Each end of our X-ray generator needs a sprung bumper that is also its carrying handle. Yours is the ring itself.

Everything is measured from the generator's axis. Four sprung mounts stand 102 mm out, on the diagonals, and hold the ring by flat steel lugs on its inside. The widest part to protect is a flange of 222 mm diameter; it should stay at least 15 mm inside the ring's outline when the generator lies on its side. At one end, a round cover of 176 mm diameter has to pass through the ring as the springs give.

Rubber hand grips, 92 mm long, go on the middle of each of four sides. A knock can put 650 N on the middle of one side. It will be dropped, dragged and rained on. Yearly need: 120.

Four grips and four mounts on the diagonals suggest a rounded square. I bend it from one steel tube, 20 × 2 mm. The sides' centrelines are 244 mm apart, so the ring stands 132 mm from the axis, 21 mm beyond the flange. Its inside is 224 mm wide and passes the 176 mm cover.

All four bends have a 72 mm radius. This leaves 100 mm straight on each side for a 92 mm grip, and brings the corners in toward the mounts, which keeps the lugs short.

With 650 N on the middle of a side, and 144 mm between mounts, the bending moment is 23 N·m. Over 464 mm³ that is 50 MPa, well inside S235.

The tube's ends meet in the middle of one side with a 0.4 mm gap. They are butt welded there, and a grip hides the seam. Mild steel needs paint, which goes on once the lugs are welded.

CAD program (FreeCAD, mm):

```python
"""Guard ring."""

import math

import FreeCAD as App
import Part
from FreeCAD import Vector

GUARD_TUBE, GUARD_WALL, GUARD_SIDE, GUARD_R, GUARD_GAP = 20, 2, 244, 72, 0.4


def make_guard_ring():  # its two ends are butt welded, under a grip
    half = GUARD_SIDE / 2
    c = half - GUARD_R  # centres of the corner arcs
    m = c + GUARD_R * math.sqrt(0.5)  # middles of the corner arcs
    start = Vector(GUARD_GAP / 2, -half, 0)
    end = Vector(-GUARD_GAP / 2, -half, 0)

    curves = [
        Part.LineSegment(start, Vector(c, -half, 0)),
        Part.Arc(Vector(c, -half, 0), Vector(m, -m, 0), Vector(half, -c, 0)),
        Part.LineSegment(Vector(half, -c, 0), Vector(half, c, 0)),
        Part.Arc(Vector(half, c, 0), Vector(m, m, 0), Vector(c, half, 0)),
        Part.LineSegment(Vector(c, half, 0), Vector(-c, half, 0)),
        Part.Arc(Vector(-c, half, 0), Vector(-m, m, 0), Vector(-half, c, 0)),
        Part.LineSegment(Vector(-half, c, 0), Vector(-half, -c, 0)),
        Part.Arc(Vector(-half, -c, 0), Vector(-m, -m, 0), Vector(-c, -half, 0)),
        Part.LineSegment(Vector(-c, -half, 0), end),
    ]
    path = Part.Wire([curve.toShape() for curve in curves])

    def sweep(radius):
        profile = Part.Wire(Part.makeCircle(radius, start, Vector(1, 0, 0)))
        return path.makePipeShell([profile], True, False)

    return sweep(GUARD_TUBE / 2).cut(sweep(GUARD_TUBE / 2 - GUARD_WALL))


result = make_guard_ring()
Part.show(result)
```
